- Insulating base of a three-pole, 600 V, 30 A switch; 50,000 a year, indoors, near arcs.
- Datum: seat z0, middle pole x0, rotor axis y0. Poles at x−30, 0, 30.
- Seat: M5 screws at x±30, y−85 and 103; the rotor must be adjustable into line with the rocker that turns it.
- Rotor: axis z42.8, 14 mm journals at x±45, lowered from above.
- Contact feet, 14 mm wide, rest at z26.8 (y−41 to −69) and z58 (y41 to 69). M5 nuts with 8.5 mm knurled sleeves and 11 mm heads press in from below at y±50. Lugs, 25.5 mm long, on top are tightened to 5 N m; the line lugs' tops are at z78.8.
- Load jaws: y−27 to −38, in one piece with the feet at z26.8; the closing blades press them down. A spring clip, 10 mm wide and 0.6 mm thick, passes under each. The line jaws hang upside down from the feet at z58, and the shield backs them.
- Live parts up to 16.2 mm wide; 25.4 mm through air and 50.8 mm over surfaces between poles.
- Arc plates: y34, underside z12.3, 2.9 mm screws.
- Shield: roof z81.3; 3.5 mm screws at (−50.5,16), (±50.5,−36), seats z42.8. Its tongues shut the barriers' rotor slots, its ribs hang 8 mm down beside the barriers at the line lugs, and its end wall stands at y93.
- Auxiliary switch: x−47.3, 2.9 mm screws at (y−18.1,z21.1), (4.1,31.4).

Poles 30 mm apart with 16.2 mm of live metal leave 13.8 mm of air, too little for 25.4 mm. So barriers stand between them, 3.2 mm thick at the foot and up to the shield's roof at z81.3. Each has a slot, open at the top, through which the rotor is lowered; the shield's tongues then shut it. Through the crack between a barrier's top and the roof it would be only about 17 mm from one line lug to the next, but the shield's ribs make that about 30 mm. Over the base's surfaces the shortest way leads from the line lugs' ends at y69 round the barriers' ends at y93, and is about 51 mm. The outer walls carry the rotor's journals in 14.3 mm half-bearings.

Two decks carry the contacts at z26.8 and z58. They are cored from below, which keeps the walls near 3 mm. Ribs 14.5 mm apart hold each 14 mm lug: 5 N m on a 25.5 mm long lug is a couple of about 200 N. The sleeve holes are 8.42 mm, for a press fit. The nuts' heads reach y44.5. Under the line deck, pockets that start at y44 at the foot would foul them by almost 0.1 mm, since the drafted wall would stand at y44.58 there. So these pockets start at y43.7, which leaves the heads 0.2 mm of room and the wall 2.7 mm thick.

I use injection-moulded PBT-GF30, V0 grade, for its insulation and flame resistance. The draft is mostly 0.6°. A slide forms the auxiliary switch's bosses on the side. The mounting holes are 6.2 mm for M5 screws, so the unit can be shifted into line before tightening.

CAD program (CadQuery, mm):

```python
"""Base."""

from math import radians, tan
import cadquery as cq

SHEET = 1.2
FOOT_H = 3
FLOOR = FOOT_H + SHEET
WELD_NUT_H = 4
PIVOT_Z = 51
POLE_PITCH = 30
BASE_T = 3
BARRIER_T = 3.2
DRAFT = 0.6
POLES = [-POLE_PITCH, 0, POLE_PITCH]
SIDE = 1.5 * POLE_PITCH
BASE_Z = FLOOR + WELD_NUT_H
AXIS_H = PIVOT_Z - BASE_Z
ROOF = 38.5
BARRIER_END, DECK_START, DECK_END, SHIELD_START, SEAM_Y = 93, 41, 74, -44, 24
DECK_ENDS = {-1: DECK_END, 1: BARRIER_END - 2}  # the line deck runs on to the shield's end wall, so no finger gets under that
POCKET_WALLS = {-1: BASE_T, 1: 2.7}  # toward the rotor; thinner under the line deck, so that the drafted pockets clear the lug nuts' heads
BASE_ENDS, BASE_SCREWS = (-95, 111), [(x, y) for x in (-POLE_PITCH, POLE_PITCH) for y in (-85, 103)]
SHIELD_SCREWS = [(-SIDE - 5.5, 16), (-SIDE - 5.5, -36), (SIDE + 5.5, -36)]
ROTOR_D = 14
JAW_T = 0.8
JAW_DROP = 16
JAW_START = 27
JAW_L = 11
CLIP_T = 0.6
CLIP_W = 10
LUG_W = 14
LUG_BARREL = 12.5
LUG_TANG = 13
LUG_Y = 50
SLEEVE_D = 8.5
ARC_T, ARC_W, ARC_Y, ARC_Z = 1.5, 11, 34, 30.5
AUX_X = -SIDE - 2.3
AUX_HOLES = [(-18.1, -21.7), (4.1, -11.4)]
AUX_PILOT = 6.3


def cones(places, r1, r2, height):
    """A cone on each point of a workplane."""
    cone = cq.Solid.makeCone(r1, r2, height)
    return places.eachpoint(lambda loc: cone.moved(loc), True)


def decks():
    """Side along y and height of the load deck and the line deck; the line jaws hang upside down."""
    return [(-1, AXIS_H - JAW_DROP), (1, AXIS_H + JAW_DROP - JAW_T)]


def base_hollows():
    """What is cored out of the base from below."""
    hollows = cones(cq.Workplane().pushPoints(SHIELD_SCREWS), 3.3, 2.6, AXIS_H - 16)
    for side, height in decks():
        start, end = DECK_START + POCKET_WALLS[side], DECK_ENDS[side] - BASE_T
        pockets = (
            cq.Sketch()
            .push([(x, side * (start + end) / 2) for x in POLES])
            .rect(POLE_PITCH - 2.6, end - start)
            .reset()
            .vertices()
            .fillet(2)
        )
        hollows = hollows.add(cq.Workplane().placeSketch(pockets).extrude(height - BASE_T, taper=DRAFT))
    return hollows


def jaw_rest(root):
    """A fin that backs a jaw against the closing blade; its notch keeps the jaw spring on. z = 0 is the rotor's axis."""
    middle, top = -JAW_START - JAW_L / 2, -JAW_DROP - 0.2
    fin = cq.Workplane(origin=(0, middle, -root)).rect(2.4, JAW_L + 8).extrude(root + top, taper=DRAFT)
    return fin.cut(cq.Workplane(origin=(0, middle, top)).box(3, CLIP_W + 0.8, 2 * CLIP_T))


def arc_key(root):
    """A wall along an arc plate's outer edge, which keeps it from turning on its screw. z = 0 is the rotor's axis."""
    height = root + ARC_T - ARC_Z
    spread = 2 * height * slope
    return (
        cq.Workplane(origin=(0, ARC_Y + ARC_W / 2 + 0.15 + 1.7 / 2, -root))
        .rect(12 + spread, 1.7 + spread)
        .extrude(height, taper=DRAFT)
    )


tall, slope = AXIS_H + ROOF, tan(radians(DRAFT))
rest, key = jaw_rest(AXIS_H), arc_key(AXIS_H)

plate = cq.Sketch().rect(2 * SIDE, BASE_ENDS[1] - BASE_ENDS[0]).vertices().fillet(5)
base = cq.Workplane(origin=(0, sum(BASE_ENDS) / 2, 0)).placeSketch(plate).extrude(BASE_T, taper=1)
base = base.union(
    cq.Workplane()
    .pushPoints([(x * POLE_PITCH, 0) for x in (-1.5, -0.5, 0.5, 1.5)])
    .rect(BARRIER_T, 2 * BARRIER_END)
    .extrude(tall, taper=DRAFT)
)

# the barriers fall away over the load lugs, and are slotted for the rotor
base = base.cut(
    cq.Workplane("YZ")
    .polyline([(SHIELD_START - 6, tall), (-BARRIER_END, tall), (-BARRIER_END, AXIS_H)])
    .close()
    .extrude(POLE_PITCH, both=True)
)
slot = (
    cq.Workplane("YZ", origin=(0, 0, AXIS_H))
    .polyline([
        (-ROTOR_D / 2 - 1.2, ROOF), (-ROTOR_D / 2 - 0.5, 0),
        (ROTOR_D / 2 + 0.5, 0), (ROTOR_D / 2 + 1.2, ROOF),
    ])
    .close()
    .extrude(POLE_PITCH, both=True)
)
bore = cq.Workplane("YZ", origin=(0, 0, AXIS_H)).circle(ROTOR_D / 2 + 0.5).extrude(POLE_PITCH, both=True)
base = base.cut(slot).cut(bore)

# the outer walls carry the bearings
for x in (-SIDE, SIDE):
    base = base.cut(
        cq.Workplane("YZ", origin=(x, 0, 0))
        .polyline([
            (-BARRIER_END, BASE_T), (-DECK_END - 2, BASE_T), (-DECK_END, AXIS_H),
            (SEAM_Y + 0.5, AXIS_H), (SEAM_Y + 1.2, tall), (-BARRIER_END, tall),
        ])
        .close()
        .extrude(BARRIER_T, both=True)
    )
    base = base.cut(
        cq.Workplane("YZ", origin=(x, 0, AXIS_H)).circle(ROTOR_D / 2 + 0.15).extrude(BARRIER_T, both=True)
    )

for side, height in decks():
    base = base.union(
        cq.Workplane(origin=(0, side * (DECK_START + DECK_ENDS[side]) / 2, 0))
        .rect(2 * SIDE, DECK_ENDS[side] - DECK_START)
        .extrude(height, taper=DRAFT)
    )
    # ribs keep jaw and lug from turning
    base = base.union(
        cq.Workplane(origin=(0, side * (LUG_Y + LUG_BARREL / 2), height))
        .pushPoints([(x + dx, 0) for x in POLES for dx in (-(LUG_W + 2.5) / 2, (LUG_W + 2.5) / 2)])
        .rect(2, LUG_TANG + LUG_BARREL)
        .extrude(4, taper=2)
    )

base = base.union(cq.Workplane().pushPoints(SHIELD_SCREWS).circle(5.4).extrude(AXIS_H, taper=DRAFT))
base = base.cut(cones(cq.Workplane(origin=(0, 0, AXIS_H - 13)).pushPoints(SHIELD_SCREWS), 1.35, 1.5, 13))

arc_screws = [(x, ARC_Y) for x in POLES]
base = base.union(cones(cq.Workplane().pushPoints(arc_screws), 3.5, 3.2, AXIS_H - ARC_Z))
base = base.cut(cones(cq.Workplane(origin=(0, 0, AXIS_H - ARC_Z - 9)).pushPoints(arc_screws), 1.1, 1.25, 9))

for x in POLES:
    base = base.union(rest.translate((x, 0, AXIS_H))).union(key.translate((x, 0, AXIS_H)))

for y, z in AUX_HOLES:  # ribs cover the tips of the auxiliary switch's screws
    base = base.union(
        cq.Workplane(origin=(3 - SIDE, y, 0)).rect(5.4, 5.4).extrude(AXIS_H + z + 2.6, taper=DRAFT)
    )
aux = cq.Workplane("YZ", origin=(AUX_X, 0, AXIS_H)).pushPoints(AUX_HOLES)
base = base.union(cones(aux, 3.2, 3.4, 3))
base = base.cut(aux.circle(1.2).extrude(AUX_PILOT))

base = base.cut(base_hollows())
for side, height in decks():
    base = base.cut(
        cq.Workplane(origin=(0, 0, height))
        .pushPoints([(x, side * LUG_Y) for x in POLES])
        .circle(SLEEVE_D / 2 - 0.04)
        .extrude(-BASE_T)
    )
# wide, so that the rotor can be set in line with the rocker
base = base.cut(cq.Workplane().pushPoints(BASE_SCREWS).circle(3.1).extrude(BASE_T))

result = base
```
